A round outer cap covers each steered wheel of a small pod, and four posts hold it off the metal arms behind. They stand on a 316 mm radius about the axle, between a tyre of 293 mm radius and a shell whose inner radius narrows from 368 mm at the cap to 350 mm at the arms' face. From the arm's flat face to the inside of the ABS cap is 185 mm along the post's axis, and the cap slopes 5.5° there. An M6 × 14 screw comes through the arm's 2 mm wall from behind, and the cap has to come off for wheel changes. The cap weighs about 1.7 kg and sees shocks of 10 g, in rain and dirt. Fifty pods a year with four wheels each make 800 posts a year.

The screw comes from behind, so the post stays on the cap and the joint that opens is at the arm. ABS rod bonds well to the ABS cap and grows with it.

A shock puts 1.7 × 98 / 4 = 42 N on each post. Over 185 mm that is 7.7 N m, or 10 MPa in a 20 mm rod. The same diameter leaves 13 mm to the tyre, which a thicker post would eat into.

The rod is sawn square at the foot and at 5.5° at the head, so it meets the cap over its full face. A hole 14 mm deep takes a 12 mm long brass insert with M6 thread. It is 8 mm wide, because 7 mm would be 1 mm too narrow for the usual M6 insert for plastic, and it leaves 6 mm of wall round the insert. ABS threads would wear out with repeated wheel changes. Sawing and one drilled hole suit 800 a year without any mould.

CAD program (CadQuery, mm):

```python
"""Fairing post. Bonded into the cap, to whose slope its end is sawn.

Its foot, on the arm's face, is z = -160; z = 0 is the seam between cap and shell, and +x points away from the axle.
"""

import math
import cadquery as cq


def sin(degrees):
    return math.sin(math.radians(degrees))


def cos(degrees):
    return math.cos(math.radians(degrees))


BOND = 0.1
FAIRING_R = 372
FAIRING_SEAM = 622
CAP_T = 3.5
CAP = [(28, 70), (300, 12)]
CAP_HEADING = 180 - CAP[0][1] - CAP[1][1]
POST_R = 316
POST_D = 20
BRASS_INSERT = (8, 12)  # the hole that an M6 insert needs, and the insert's length
MOTOR_X = 462


def end_of(start, run):
    """The end (x, y, heading) of a run of arcs (radius, turn) from start (x, y, heading)."""
    x, y, heading = start
    for radius, turn in run:
        r = math.copysign(radius, turn)
        x += r * (sin(heading + turn) - sin(heading))
        y -= r * (cos(heading + turn) - cos(heading))
        heading += turn
    return x, y, heading


CAP_START = (FAIRING_R, 0, CAP_HEADING)
CAP_H = end_of(CAP_START, CAP)[1]
POST_SLOPE = math.degrees(math.asin((POST_R - end_of(CAP_START, CAP)[0]) / (CAP[1][0] - CAP_T)))
POST_ZS = (MOTOR_X - FAIRING_SEAM, CAP_H - CAP[1][0] + (CAP[1][0] - CAP_T) * cos(POST_SLOPE) - 2 * BOND)

sawn_off = (
    cq.Workplane(cq.Plane(origin=(0, 0, POST_ZS[1]), xDir=(0, 1, 0), normal=(sin(POST_SLOPE), 0, cos(POST_SLOPE))))
    .rect(2 * POST_D, 2 * POST_D)
    .extrude(POST_D)
)

result = (
    cq.Workplane("XY", origin=(0, 0, POST_ZS[0]))
    .circle(POST_D / 2)
    .extrude(CAP_H - POST_ZS[0])
    .cut(sawn_off)
    .faces("<Z")
    .workplane()
    .hole(BRASS_INSERT[0], BRASS_INSERT[1] + 2)
)
```
